Along both sides of a rover's clear plastic lid we need something that spreads the pull of three screws, so that the gasket underneath seals between them too. Two a year.

Measure along the lid's side edge from the front corner of the box. The M4 screws stand at 18, 105 and 192 mm, 10 mm in from the lid's edge. The lid is 3 mm polycarbonate and its side runs from 2 to 205 mm. Its screw holes are 6 mm, because it must be free to grow in the heat; the screws' button heads are only 7.6 mm across.

The box's opening begins about 20 mm in from the lid's edge, and the view through it should stay clear. The gasket is 2 mm thick and is squeezed by 0.6 mm at the screws. Allow for it pushing back with 1 N per mm of length. Outdoors, dry and dusty.

A 7.6 mm head over a 6 mm hole bears on a rim of 0.8 mm, so the lid needs a stiffer part on top. A flat bar of 2 mm 5052 does it, laser cut, with nothing to bend.

Between screws 87 mm apart, 1 N/mm bends a bar 18 mm wide by about 0.4 mm. That leaves the gasket about 0.2 mm of its 0.6 mm squeeze, so it stays shut. The same width of 3 mm polycarbonate alone would bend 3.3 mm and let the gasket open.

The width of 18 mm fills the band between the lid's edge and the opening without covering the view. At 194 mm long, the bar runs 10 mm past the end screws, so the lid's corners are pressed down as well.

The three holes are 4.5 mm. They hold the bar in place while the lid slides under it. The pattern is symmetrical, so the same piece fits left and right. Corners are rounded to 2 mm for the hands.

The model, in CadQuery:

```python
"""Lid strip. x runs along the lid's side from the front corner of the box; y = 0 is the line of the screws, 10 mm in from the lid's edge; z = 0 is the face that lies on the lid."""

import cadquery as cq

CLEARANCE = {2.5: 2.9, 3: 3.4, 4: 4.5, 5: 5.5, 6: 6.6, 8: 9}
BOX_T = 2
STRIP_W = 18

STRIP_FROM, STRIP_TO, STRIP_SCREWS_AT = 8, 202, (18, 105, 192)

strip = (
    cq.Workplane("XY")
    .center((STRIP_FROM + STRIP_TO) / 2, 0)
    .rect(STRIP_TO - STRIP_FROM, STRIP_W)
    .extrude(BOX_T)
    .edges("|Z")
    .fillet(2)
)
strip = (
    strip.copyWorkplane(cq.Workplane("XY", origin=(0, 0, BOX_T)))
    .pushPoints([(along, 0) for along in STRIP_SCREWS_AT])
    .hole(CLEARANCE[4])
)

result = strip
```
